Six posts join the two plastic decks of a small laboratory vehicle and carry the cab's weight between them.

- Each post holds the decks' facing surfaces 32 mm apart.
- Both decks are 3 mm acrylic with 3.4 mm holes. An M3 × 8 screw comes through each, so 5 mm of it enters the post.
- Each screw is tightened dry to 0.1 N m, about 167 N. The pressure on the acrylic should stay under 15 MPa.
- Two posts stand on deck tabs only 8 mm wide. Two others have a battery box 4.5 mm from their axis.
- It must be possible to stop the post turning while its screws are tightened.
- Use is indoors. The yearly need is 60.

Hexagon bar gives a spanner its flats without any milling, and free-cutting brass drills and taps cleanly. Each post is sawn, faced to 32 mm, then drilled and tapped from both ends.

The acrylic decides the width. A 5 mm hexagon has 21.7 mm², less 9.1 for the deck's hole, so 167 N presses with 13 MPa. A 4 mm hexagon would press with 35. The 5 mm bar also fits the narrow tab, and its corners reach only 2.9 mm from the axis, clear of the battery box.

The thread is 8.5 mm deep for a screw that enters 5, so the screw always clamps before it bottoms. The drill goes to 10.5 mm to give the tap room, which leaves solid brass between the two holes. A small countersink at each mouth keeps a raised burr off the deck.

CAD program (OpenSCAD, mm):

```openscad
// Spacer.

$fn = 96;
eps = 0.01;

M3 = 3;
M3_CORE = 2.5;
SPACER_L = 32;
SPACER_AF = 5;
SPACER_THREAD = 8.5;
SPACER_DRILL = 10.5;

// A blind M3 hole down from z = 0: countersunk mouth, thread, tap drill and its point.
module tapped_hole(thread, drill) {
    lead_in = 0.2;
    point = M3_CORE / 2 / tan(59);
    rotate_extrude()
        polygon([
            [0, eps],
            [0, -drill - point],
            [M3_CORE / 2, -drill],
            [M3_CORE / 2, -thread],
            [M3 / 2, -thread],
            [M3 / 2, -lead_in],
            [M3 / 2 + lead_in, 0],
            [M3 / 2 + lead_in, eps]
        ]);
}

module spacer() {
    difference() {
        cylinder(h = SPACER_L, r = SPACER_AF / 2 / cos(30), $fn = 6);
        translate([0, 0, SPACER_L])
            tapped_hole(SPACER_THREAD, SPACER_DRILL);
        rotate([180, 0, 0])
            tapped_hole(SPACER_THREAD, SPACER_DRILL);
    }
}

spacer();
```
